Behind a triangular window in a kiosk's front, patients should see grey hexagons with bright lines between them. This part makes the pattern.

Origin at the window's square corner, x along the base, z up.

- Window: 265 wide, 371 high.
- Hexagons at 52 pitch, one centred at (38, 32), flat sides at top and bottom; lit lines 9 wide.
- It lies in a nest 1.5 deep, whose edge is 10 outside the base and the diagonal, with a key of radius 4 at (132.5, -10). Beyond the upright edge there is a rail at 6.
- A lit, opal pane lies directly behind and supports it.
- People touch and wipe it.
- One per kiosk, 150 kiosks a year.

If the lines were cut right round, every hexagon would drop out. I cut three-armed slots instead, one centred on every second corner of the honeycomb. At the corners between, the arms' pointed tips stop short and leave webs 1.6 mm wide, so each hexagon hangs at three corners and the lines still look continuous.

The sheet is 1.5 mm stainless, to fill the nest flush. Thin webs in a public place shouldn't rust where the paint wears, and the pane behind takes any push. Only a laser makes such slots sensibly at 150 a year.

The outline is 0.3 mm smaller than the nest along base and diagonal, and 4 mm past the upright, clear of the rail. A notch of radius 4.3 fits over the key. Slots end 4 mm inside the window's edges, and slivers there are left out. Grey powder coating finishes it.

The part in CadQuery (millimetres):

```python
"""Top left mask."""

import math
import cadquery as cq

WIDTH = 880
OPENING_Z = (315, 1975)
SLOPE = 1.4  # rise over run of all four diagonals
FIELDS = {"Top left": ((-WIDTH / 2, 1604), 1, 265, 32), "Top right": ((WIDTH / 2, OPENING_Z[1]), -1, 436, 27),
          "Low right": ((WIDTH / 2, 841), -1, 192, 28), "Bottom left": ((-WIDTH / 2, OPENING_Z[0]), 1, 234, 38)}
HEX_PITCH, HEX_LINE, HEX_FIRST_X, HEX_BORDER = 52, 9, 38, 4
HEX_WEB = 1.6  # webs at every second corner keep the hexagons in the sheet
MASK_T = 1.5
MASK_LAP, MASK_KEY, MASK_PLAY = 10, 8, 0.3  # each mask lies flush in a frame, whose key holds its pattern in place


def triangle(width, side=0, base=0, diagonal=0):
    """A honeycomb field about its square corner, with each edge moved out by the amount given."""
    reach = width + diagonal * math.hypot(1, SLOPE) / SLOPE
    return [(-side, -base), (reach + base / SLOPE, -base), (-side, SLOPE * (reach + side))]


def mask_blank(width, side, play=0):
    key = cq.Workplane("XZ").moveTo(width / 2, -MASK_LAP).circle(MASK_KEY / 2 + play).extrude(-MASK_T)
    return (
        cq.Workplane("XZ")
        .polyline(triangle(width, side, MASK_LAP - play, MASK_LAP - play))
        .close()
        .extrude(-MASK_T)
        .edges("|Y")
        .fillet(2)
        .cut(key)
    )


def wide_enough(slot):
    face = slot.faces("<Y")
    return face.Area() > 1.5 * sum(edge.Length() for edge in face.Edges())


field = "Top left"

width, first = FIELDS[field][2:]
side, half, root3 = HEX_PITCH / math.sqrt(3), HEX_LINE / 2, math.sqrt(3)
tip = side - HEX_WEB / root3
arm = [(half / root3, -half), (tip - half / root3, -half), (tip, 0), (tip - half / root3, half)]
star = [
    (x * math.cos(turn) - y * math.sin(turn), x * math.sin(turn) + y * math.cos(turn))
    for turn in (0, math.radians(120), math.radians(240))
    for x, y in arm
]
corners = [(HEX_FIRST_X + side + 1.5 * side * i, first + HEX_PITCH * (j + i % 2 / 2)) for i in range(-2, 10) for j in range(-1, 13)]
border = triangle(width, -HEX_BORDER, -HEX_BORDER, -HEX_BORDER)
pattern = (
    cq.Sketch()
    .push([(x, z) for x, z in corners if x + z / SLOPE < width + side])
    .polygon([*star, star[0]])
    .reset()
    .polygon([*border, border[0]], mode="i")
)
slots = (
    cq.Workplane("XZ")
    .placeSketch(pattern)
    .extrude(-MASK_T, combine=False)
    .solids()
    .filter(wide_enough)
)
mask = mask_blank(width, HEX_BORDER, MASK_PLAY).cut(slots)

result = mask
```
